- Bracket low in a carriage. It passes the reach force to a fork that rolls on the floor and must stay free to pitch.
- Datum: carriage centre at floor level; x toward the pallet, y sideways, z up.
- Welds to a front plate (back face x = 107) and a side cheek (inner face y = 371).
- Two spherical bearings, 42 outside, ring 16 wide, on upright 25 mm posts at x = 75, y = 223 and 327, ring centres at z = 122. They are pressed in from above.
- The fork's root block has its top at z = 82. It may rise 30, and this part has to stop it.
- Worst load: a snagged fork pulls with 6.4 kN along x, shared by both bearings.
- A left and a right one per vehicle, from one pattern; 80 a year.

The stop comes first: 82 + 30 puts the underside at z = 112. With the ring centres at 122, the bearings then need a shoulder just 2 thick beneath them.

A 15 mm S355 plate gives that shoulder and a seat 13 deep. Each ring takes 3.2 kN, so the seat sees 3,200 / (42 × 13) = 6 MPa; the thickness serves the press fit and the welds more than strength. A 37 mm hole goes through the shoulder, wide enough for the post to tilt.

The blank is 64 × 179, laser cut, and leaves at least 10 mm of steel round each seat. The seats are bored after welding with an angle head, because the heat would pull them out of line with the posts' upper guides.

CAD program (FreeCAD, mm):

```python
"""Lower shelf. The swivels are pressed down on to its shoulders; its underside stops the rising fork.
x and y are the carriage's; z = 0 is the middle of the plate's thickness, 119.5 above the floor."""

import FreeCAD as App
import Part
from FreeCAD import Vector

SKIN_T = 2
WALL_T = 6
CHEEK_T = 12
PAD_T = 15
LEAD_IN = 0.5  # chamfer at the mouth of a fit
SLOT_OUT = 420
SEAT_T = 10
SEAT_LIP = 3
SEAT_Y = SLOT_OUT - SEAT_T + SEAT_LIP
BLOCK_W = 48
GUIDE_H = 33
HOUSING_X = 115
SIDE_X = HOUSING_X - SKIN_T
FACE_X = SIDE_X - WALL_T
LOW_SHELF_X = 43
LOW_SHELF_Y = 192
PACKING_T = 1  # between the cheek and the carriage's guide blocks
CHEEK_Y = SEAT_Y - GUIDE_H - PACKING_T
CHEEK_GROOVE = (BLOCK_W + 0.1, 4)
CHEEK_OUT = CHEEK_Y + CHEEK_GROOVE[1]
CHEEK_IN = CHEEK_OUT - CHEEK_T
FORK_Y = 275
POST_X = -40
POST_Y = 52
SWIVEL_D = 42
SWIVEL_SHOULDER = (37, 2)
Z = Vector(0, 0, 1)


def block(x, y, z):
    """A box between the limits given on each axis."""
    return Part.makeBox(x[1] - x[0], y[1] - y[0], z[1] - z[0], Vector(x[0], y[0], z[0]))


def holes(points, out, d, depth):
    """Holes from points on a face that looks along out."""
    return [Part.makeCylinder(d / 2, depth, p, out * -1) for p in points]


def bores(points, out, d, depth):
    """Reamed or bored holes, with a lead-in."""
    lead_ins = [Part.makeCone(d / 2 + LEAD_IN, d / 2, LEAD_IN, p, out * -1) for p in points]
    return holes(points, out, d, depth) + lead_ins


def post_places():
    return [(HOUSING_X + POST_X, FORK_Y + s * POST_Y) for s in (-1, 1)]


shelf = block((LOW_SHELF_X, FACE_X), (LOW_SHELF_Y, CHEEK_IN), (-PAD_T / 2, PAD_T / 2))
mouths = [Vector(x, y, PAD_T / 2) for x, y in post_places()]
for tool in bores(mouths, Z, SWIVEL_D, PAD_T - SWIVEL_SHOULDER[1]):
    shelf = shelf.cut(tool)
for tool in holes(mouths, Z, SWIVEL_SHOULDER[0], PAD_T):
    shelf = shelf.cut(tool)

result = shelf.removeSplitter()
Part.show(result)
```
